The cook sets each burner of an outdoor grill with one of these, often with wet or greasy fingers.

- Tap spindle: 6 in diameter with a flat that leaves 4.6, ending 34.5 in front of the panel. The flat faces up at off.
- A bought spring clip, D-shaped, 0.3 thick and 8 long, sits between knob and spindle and bites into the knob.
- Travel: 3 towards the panel to unlock, then anticlockwise. Full flame comes at 90 degrees and the low flame at 210.
- A fixed mark on the panel, 3 across, lies 32 above the axis. The knob must leave it in view and show off, full and the way down to low.
- Two screw heads hold the tap to the panel, 15 to the left and right of the axis. Each is 8 across and stands 3.1 proud.
- Next knob: 147 to the side.
- Sun, rain, fat, and warmth from a shielded firebox.
- Four to a grill, 10,000 a year.

Glass-filled nylon, PA6-GF30, stands warmth and fat and is stiff enough for the clip to bite. At 10,000 a year it is injection moulded.

The knob is 33 mm high. With the spindle's end against its inner roof, the skirt stands 4 mm off the panel, so the 3 mm push leaves 1. The skirt is 51 mm across and stops 5 mm short of the panel's mark. Above it the body narrows to 41 and then 38 mm, for the fingers.

It is hollow from behind, with walls about 2.5 mm thick, so it cools evenly and draws straight off the core. The hollow also takes in the tap's screw heads when the knob is pushed: they reach 19 mm from the axis, and the skirt's inside lies at about 23. A hub 12 mm long holds the clip in a D-shaped bore 8 mm deep, and the last 4 mm widen as a lead-in.

The scale is sunk in the skirt: a bar for off, a bar for full flame 90 degrees on, then eight dots at 15 degrees down to low. The two bars are alike, so with them alone a bar at the panel's mark could mean off or full flame, and a cook might leave the gas on. Off therefore has a 0 of its own: 6 mm high and 0.5 mm deep, sunk in the front face on the off bar's side, with its middle 12 mm from the axis. It lies between the axis and the panel's mark only at off, and 2 mm of wall is left behind it.

The part in CadQuery (millimetres):

```python
"""Knob, drawn as it stands at off: z = 0 is the skirt's back edge, 4 in front of the panel; z runs towards the cook and y up."""

import math

import cadquery as cq

KNOB_SKIRT = 51
KNOB_WAIST = 41
KNOB_FACE = 38
KNOB_H = 33
KNOB_WALL = 2.5
SPINDLE = 6
SPINDLE_FLAT = 4.6
HUB_L = 12
TAP_TURN = 210
D_CLIP_T, D_CLIP_L = 0.3, 8


def turned(points):
    return cq.Workplane("XZ").polyline(points).close().revolve(360, (0, 0, 0), (0, 1, 0))


def d_section(plane, grow):
    """The 6 mm D-spindle's section, grown all round."""
    r = SPINDLE / 2 + grow
    flat = SPINDLE_FLAT - SPINDLE / 2 + grow
    x = math.sqrt(r**2 - flat**2)
    return plane.moveTo(-x, flat).threePointArc((0, -r), (x, flat)).close()


def knob_room():
    """The hollow back of a knob, with the hub that takes the spindle's D-clip."""
    w, skirt, roof = KNOB_WALL, KNOB_SKIRT / 2, KNOB_H - KNOB_WALL
    grow = D_CLIP_T - 0.04
    hub = cq.Workplane(
        obj=cq.Solid.makeCone(5.2, 5.4, HUB_L, pnt=cq.Vector(0, (SPINDLE_FLAT - SPINDLE) / 2, roof - HUB_L))
    )
    bore = d_section(cq.Workplane("XY", origin=(0, 0, roof - D_CLIP_L)), grow).extrude(D_CLIP_L)

    # lead-in
    lead_l = HUB_L - D_CLIP_L
    mouth = d_section(
        cq.Workplane("XY", origin=(0, 0, roof - HUB_L)), grow + lead_l * math.tan(math.radians(5))
    )
    lead_in = d_section(mouth.workplane(offset=lead_l), grow).loft()

    return (
        turned([(0, 0), (skirt - w, 0), (skirt - w - 0.2, 4), (KNOB_WAIST / 2 - w, 11), (KNOB_FACE / 2 - w, roof), (0, roof)])
        .cut(hub)
        .edges(">Z")
        .fillet(0.8)
        .union(bore)
        .union(lead_in)
    )


skirt = KNOB_SKIRT / 2
knob = (
    turned([(0, 0), (skirt, 0), (skirt - 0.2, 5), (KNOB_WAIST / 2, 12), (KNOB_FACE / 2, KNOB_H), (0, KNOB_H)])
    .edges(">Z")
    .fillet(1.5)
    .cut(knob_room())
)

# ticks: bars at off and full flame, dots down to the low flame
flare = 2 * 5 * math.tan(math.radians(3))
bar = (
    cq.Workplane("XY", origin=(skirt - 2.8, 0, 8))
    .rect(1.6, 7)
    .workplane(offset=5)
    .rect(1.6 + flare, 7 + flare)
    .loft()
)
dots = (
    cq.Workplane("XY", origin=(0, 0, 8))
    .polarArray(skirt - 2.8, -15, 75 - TAP_TURN + 30, 8)
    .circle(0.8)
    .extrude(5, taper=-3)
)

# a 0 in the front face, on the off bar's side, tells off from full flame
draft = math.tan(math.radians(3))
zero, middle = [
    cq.Workplane("XY", origin=(0, 12, KNOB_H - 0.5))
    .ellipse(x, y)
    .workplane(offset=1)
    .ellipse(x + grow, y + grow)
    .loft()
    for x, y, grow in ((2, 3, draft), (1, 2, -draft))
]

result = knob.cut(bar).cut(bar.rotate((0, 0, 0), (0, 0, 1), 90)).cut(dots).cut(zero.cut(middle))
```
